A delivery robot's lidar stands on a mast above the roof. The mast needs a cross member to stand on.

- It joins two roof rails, 25 mm square steel tubes, whose axes are 410 mm each side of the centreline. It is welded between them.
- The locker's ceiling sheet is level with the rails' undersides, and the mast's foot with their tops.
- The mast is a 25 mm square steel tube, welded upright at the middle.
- The lidar weighs 1 kg, and its centre is about 550 mm above the member's axis.
- Someone cleaning the roof may lean on the lidar with 100 N, from any side. The lidar should not tilt by more than 1° from the twist of this member.
- It is under the roof, dry but for condensation.
- Make 200 a year.

A push of 100 N at 550 mm puts 55 N m on the middle of the member, and half goes to each end. From the side it bends the member; from front or rear it twists it. Twist rules out an open section, so I take a closed square tube.

S235 tube of 25 x 25 x 1.5 mm fits exactly between ceiling and mast foot, and its faces match the rails and the mast for welding. In bending, 27.5 N m on a section modulus of about 1,000 mm³ gives 28 MPa. In twist, the shear is 27,500 / (2 x 552 x 1.5) = 17 MPa, and each half turns by about 0.4°, inside the 1° allowed.

The length is 820 - 25 = 795 mm, between the rails' inner faces, with square sawn ends. There are no holes, as the mast is welded on. It is painted with the finished roof frame.

The model, in OpenSCAD:

```openscad
// Mast bow.

$fn = 96;

TUBE_R = 4;
FRAME_TUBE = 25;
FRAME_WALL = 1.5;
CANT_Y = 410;

module rounded_square(width, height, radius) {
    offset(r = radius)
        square([width - 2 * radius, height - 2 * radius], center = true);
}

// Box tube along x about its middle.
module box_tube(length, width, height, wall) {
    radius = min(TUBE_R, 2 * wall);
    rotate([90, 0, 90])
        linear_extrude(height = length, center = true)
            difference() {
                rounded_square(width, height, radius);
                rounded_square(width - 2 * wall, height - 2 * wall, radius - wall);
            }
}

module frame_tube(length) {
    box_tube(length, FRAME_TUBE, FRAME_TUBE, FRAME_WALL);
}

module mast_bow() {
    frame_tube(2 * CANT_Y - FRAME_TUBE);
}

mast_bow();
```
